We need the far-end support for a 1.4 m ball screw that moves a tool ram; 200 a year. Take the screw's axis and the front face of a steel cross tube as datums.

- The screw ends in a 20 mm journal with a 6204 bearing (47 × 14), just in front of that face. The screw may warm by 30 K and must be free to grow.
- The cross tube starts 48 mm above the axis and is 200 mm high, with a 10 mm wall.
- Two rubber buffers, 30 mm across with M8 studs, face rearward at axis height, 60 mm to each side. The ram meets them at creep speed, with up to 4 kN in all, pushing the support away from the tube.
- A part of the ram passes 44 mm below the axis. Another stops 30 mm behind the plane of the tube's front face.

Alignment is set at assembly, in wood dust.

The buffers set the strength and the bearing sets the accuracy, so one flat plate with one bored seat does both jobs. I laser-cut it from 20 mm aluminium, 150 × 177 mm, and bore the seat on the mill.

The buffers pull the plate off the tube, so it bends most at the lower screws, with 4000 × 76 = 304 N m. Beside their holes 132 × 20²/6 = 8800 mm³ remains, which gives 35 MPa.

The seat is 47.02 mm wide, so the outer ring can slide. It is 16 mm deep for a 14 mm bearing. The 2 mm left over exceeds the screw's growth: 1400 × 12 × 10⁻⁶ × 30 = 0.5 mm. A 4 mm lip remains in front.

Four M8 screws in 9 mm holes hold the plate to the tube, 76 and 121 mm above the axis. Their play lets the screw line up the plate before they are tightened. The lower edge lies 36 mm below the axis, 8 mm clear of the ram. The buffers screw into two M8 threads.

CAD program (FreeCAD, mm):

```python
"""Screw support."""

import FreeCAD as App
import Part
from FreeCAD import Vector

CLEARANCE = {3: 3.4, 4: 4.5, 5: 5.5, 6: 6.6, 8: 9, 10: 11, 12: 13.5}  # ISO 273, medium
SEAT_FIT = 0.02


def size(span):
    return abs(span[1] - span[0])


def grid(us, vs):
    return [(u, v) for u in us for v in vs]


def both(value):
    return -value, value


Y_SCREW_H = 424
SUPPORT_Y, SUPPORT_BEARING = (305, 325), (20, 47, 14)


def rounds(d, places, span):
    """Cylinders along y, one at each place."""
    return [Part.makeCylinder(d / 2, size(span), Vector(x, span[0], z), Vector(0, 1, 0)) for x, z in places]


SUPPORT_SEAT = SUPPORT_BEARING[1] + SEAT_FIT  # the outer ring floats in it as the screw warms
SUPPORT_SCREWS = grid(both(60), (500, 545))
FRONT_BUFFERS = grid(both(60), [Y_SCREW_H])


def make_screw_support():
    """Carries the screw's floating bearing and the two buffers. The screw's axis lies at x = 0, z = 424, and the tube's front face at y = 325; y runs to the rear and z up."""
    bottom, top = Y_SCREW_H - 36, 565
    support = Part.makeBox(150, size(SUPPORT_Y), top - bottom, Vector(-75, SUPPORT_Y[0], bottom))
    corners = [e for e in support.Edges if e.BoundBox.YLength > size(SUPPORT_Y) / 2]
    support = support.makeFillet(8, corners)
    support = support.cut(rounds(38, [(0, Y_SCREW_H)], SUPPORT_Y)[0])
    support = support.cut(rounds(SUPPORT_SEAT, [(0, Y_SCREW_H)], (SUPPORT_Y[1] - SUPPORT_BEARING[2] - 2, SUPPORT_Y[1]))[0])
    for hole in rounds(8, FRONT_BUFFERS, SUPPORT_Y) + rounds(CLEARANCE[8], SUPPORT_SCREWS, SUPPORT_Y):
        support = support.cut(hole)
    return support


result = make_screw_support()
Part.show(result)
```
